The output shaft of a hand tool's gearbox turns at 580 rpm and drives an extruder screw through a screwed-on shaft.

Positions are along the axis from the collar's shoulder, forward positive, in mm:
- rear bearing 698 (bore 8), -74 to -68
- gear, bore 14, 13 wide, -55.5 to -42.5, with a 5 x 5 x 10 key; pitch radius 21.2
- opening in the case wall, 22 across, near 0
- front bearing 6003 (bore 17), 17 to 27
- shoulder for the driven shaft at 41, then a 1/2-20 UNF thread within 15 mm
- a 6 mm pin holds the spindle at 36.5 while the driven shaft is screwed on

Torque is 13 N m, 20 at peak, which puts 1 kN on the gear's teeth. Melt thrust does not reach this shaft. It runs in grease. 2,000 a year.

Everything on this shaft is round and in line, so it is turned from 16MnCr5 bar and ground between centres on its three seats: 8, 14 and 17 mm. Each ground seat has a small undercut at its shoulder, so that the wheel can run out and the ring seats flat.

Between gear and front bearing it is 20 mm thick. That gives both a shoulder and passes the 22 mm opening with 1 mm a side.

The weakest place is the 10 mm neck behind the gear. At peak the rear bearing carries 1,000 x 71 / 93 = 763 N of the tooth load, 14.5 mm from the neck's front end. The bending there is 32 x 763 x 14.5 / (π x 10³) = 113 MPa, and it reverses at every turn. The 0.6 mm fillet about doubles it, to some 225 MPa. The quenched core bears about 400, so the neck holds.

Twist is hardest on the 10.8 mm relief behind the thread. If it carried the whole 20 N m, the shear would be 16 x 20,000 / (π x 10.8³) = 81 MPa. The case is hardened only between keyseat and thread, so the thread stays tough.

The cross hole is 6.2 mm, for an easy fit on the 6 mm pin. It lies ahead of the bearing, where the shaft is still 17 mm thick.

CAD program (build123d, mm):

```python
"""Spindle."""

import math
from build123d import *

ROOT_R = 0.6
PLATE_X = (-76, -68)
WHEEL_2_X = (-55.5, -42.5)
SPINDLE_BEARING = "698"
COLLAR_BEARING_X = 17
SPINDLE_NOSE_X = 41
SPINDLE_THREAD = 12.7
SPINDLE_THREAD_L = 15
LOCK_PIN_X, LOCK_PIN_D = 36.5, 6.2  # a 6 mm pin through the clamp housing holds the spindle while the drive shaft is screwed on or off
BEARINGS = {"607": (7, 19, 6, 10.8), "608": (8, 22, 7, 12.5), "626": (6, 19, 6, 9.5), "696": (6, 15, 5, 8.9), "698": (8, 19, 6, 11.5),
            "6003": (17, 35, 10, 22.8), "6804": (20, 32, 7, 23.8)}
RING_PRESS = 0.008
WHEEL_2_BORE = 14
WHEEL_PRESS = 0.02
SPINDLE_D = 20
KEYS = {8: (2, 1.2, 1), 12: (4, 2.5, 1.8), 14: (5, 3, 2.3)}  # DIN 6885 by shaft: width, depth in the shaft, in the hub
UNDERCUT_W, UNDERCUT_DEEP, CENTRE_HOLE_D = 1, 0.2, 3  # at ground shoulders; 60 degree centres
RELIEF_W = 3
X, Y, Z = Vector(1, 0, 0), Vector(0, 1, 0), Vector(0, 0, 1)
CUT = Mode.SUBTRACT
FROM_FACE = (Align.CENTER, Align.CENTER, Align.MIN)


def sin(angle):
    return math.sin(math.radians(angle))


def tan(angle):
    return math.tan(math.radians(angle))


def beside(y):
    """Sketch plane at y, with x and z as its axes."""
    return Plane.XZ.offset(-y)


def facing(at, way):
    """A place whose z points along way."""
    way = Vector(way)
    return Plane(at, x_dir=Y if abs(way.X) > 0.999 else X - way * way.X, z_dir=way).location


def outline(plane, corners):
    """A face from corners (u, v) or (u, v, radius)."""
    spots = [plane.from_local_coords((c[0], c[1], 0)) for c in corners]
    ends = []
    for k, (corner, spot) in enumerate(zip(corners, spots)):
        if len(corner) < 3:
            ends.append((spot, None, spot))
            continue
        back, ahead = (spots[k - 1] - spot).normalized(), (spots[(k + 1) % len(spots)] - spot).normalized()
        half = back.get_angle(ahead) / 2
        leg, rise = corner[2] / tan(half), corner[2] / sin(half) - corner[2]
        ends.append((spot + back * leg, spot + (back + ahead).normalized() * rise, spot + ahead * leg))
    edges = []
    for k, (start, middle, end) in enumerate(ends):
        if (start - ends[k - 1][2]).length > 1e-6:
            edges.append(Edge.make_line(ends[k - 1][2], start))
        if middle is not None:
            edges.append(Edge.make_three_point_arc(start, middle, end))
    return Face(Wire(edges))


def slot(plane, a, b, width):
    """A slot whose round ends are centred on a and b."""
    a, b = Vector(*a), Vector(*b)
    along = (b - a).normalized() * (width / 2)
    side = Z.cross(along)
    return outline(plane, [(p.X, p.Y, width / 2) for p in (a - along - side, b + along - side, b + along + side, a - along + side)])


def turn(profile, y=0, z=0, mode=Mode.ADD):
    """Revolves corners (x, diameter) or (x, diameter, radius) about a line along x."""
    plane = Plane((0, y, z), x_dir=X, z_dir=-Y)
    revolve(outline(plane, [(c[0], c[1] / 2, *c[2:]) for c in profile]), Axis((0, y, z), X), mode=mode)


def land(start, end, d, rear=0, front=0):
    """Corners of a round from start to end, with a chamfer of that size at its rear and front."""
    return [(start, d - 2 * rear)] * bool(rear) + [(start + abs(rear), d), (end - abs(front), d)] + [(end, d - 2 * front)] * bool(front)


def journal(shoulder, end, d, lead=0.5):
    """Corners of a ground seat, undercut at its shoulder."""
    if shoulder < end:
        return land(shoulder, shoulder + UNDERCUT_W, d - 2 * UNDERCUT_DEEP) + land(shoulder + UNDERCUT_W, end, d, front=lead)
    return land(end, shoulder - UNDERCUT_W, d, rear=lead) + land(shoulder - UNDERCUT_W, shoulder, d - 2 * UNDERCUT_DEEP)


def centres(outside):
    """The inner contour of a shaft with a centre hole in each end."""
    start, end, deep = outside[0][0], outside[-1][0], CENTRE_HOLE_D / 2 / tan(30)
    return [(start, CENTRE_HOLE_D), (start + deep, 0), (end - deep, 0), (end, CENTRE_HOLE_D)]


def turned(outside, inside):
    """Revolves what lies between two contours, both listed along x."""
    turn([*outside, *inside[::-1]])


def bosses(places, way, d, length, draft=0, mode=Mode.ADD):
    """Round bosses from each place along way; they widen by draft degrees a side."""
    with Locations(*[facing(at, way) for at in places]):
        if draft:
            Cone(d / 2, d / 2 + length * tan(draft), length, align=FROM_FACE, mode=mode)
        else:
            Cylinder(d / 2, length, align=FROM_FACE, mode=mode)


def holes(places, way, d, depth, draft=0):
    bosses(places, way, d, depth, draft, CUT)


def key_floor(shaft):
    return shaft / 2 - KEYS[shaft][1]


def keyseat(x, length, shaft):
    """A seat for a round-ended key, DIN 6885 A, open toward +y."""
    width = KEYS[shaft][0]
    reach = (length - width) / 2
    extrude(slot(beside(key_floor(shaft)), (x - reach, 0), (x + reach, 0), width), 2 * width, dir=Y, mode=CUT)


SPINDLE_KEY = (sum(WHEEL_2_X) / 2 - 0.5, 10, WHEEL_2_BORE)
SPINDLE_THREAD_X = (SPINDLE_NOSE_X + RELIEF_W, SPINDLE_NOSE_X + SPINDLE_THREAD_L)
SPINDLE_SEATS = ((PLATE_X[1], PLATE_X[1] - BEARINGS[SPINDLE_BEARING][2], BEARINGS[SPINDLE_BEARING][0] + RING_PRESS), (WHEEL_2_X[1], WHEEL_2_X[0] - 1, WHEEL_2_BORE + WHEEL_PRESS),
                 (COLLAR_BEARING_X, SPINDLE_NOSE_X, BEARINGS["6003"][0] + RING_PRESS))
SPINDLE_OUTSIDE = (journal(*SPINDLE_SEATS[0]) + [(PLATE_X[1], 10), (WHEEL_2_X[0] - 1, 10, ROOT_R)] + journal(*SPINDLE_SEATS[1])
                   + land(WHEEL_2_X[1], COLLAR_BEARING_X, SPINDLE_D, 0.3, 0.3) + journal(*SPINDLE_SEATS[2])
                   + [(SPINDLE_NOSE_X, SPINDLE_THREAD - 1.9, ROOT_R), (SPINDLE_THREAD_X[0], SPINDLE_THREAD - 1.9)]
                   + land(*SPINDLE_THREAD_X, SPINDLE_THREAD, 0.8, 1))
SPINDLE_LOCK_HOLE = ([(LOCK_PIN_X, 0, -SPINDLE_D / 2)], Z, LOCK_PIN_D, SPINDLE_D + 2)

with BuildPart() as spindle:
    turned(SPINDLE_OUTSIDE, centres(SPINDLE_OUTSIDE))
    keyseat(*SPINDLE_KEY)
    holes(*SPINDLE_LOCK_HOLE)

result = spindle.part
```
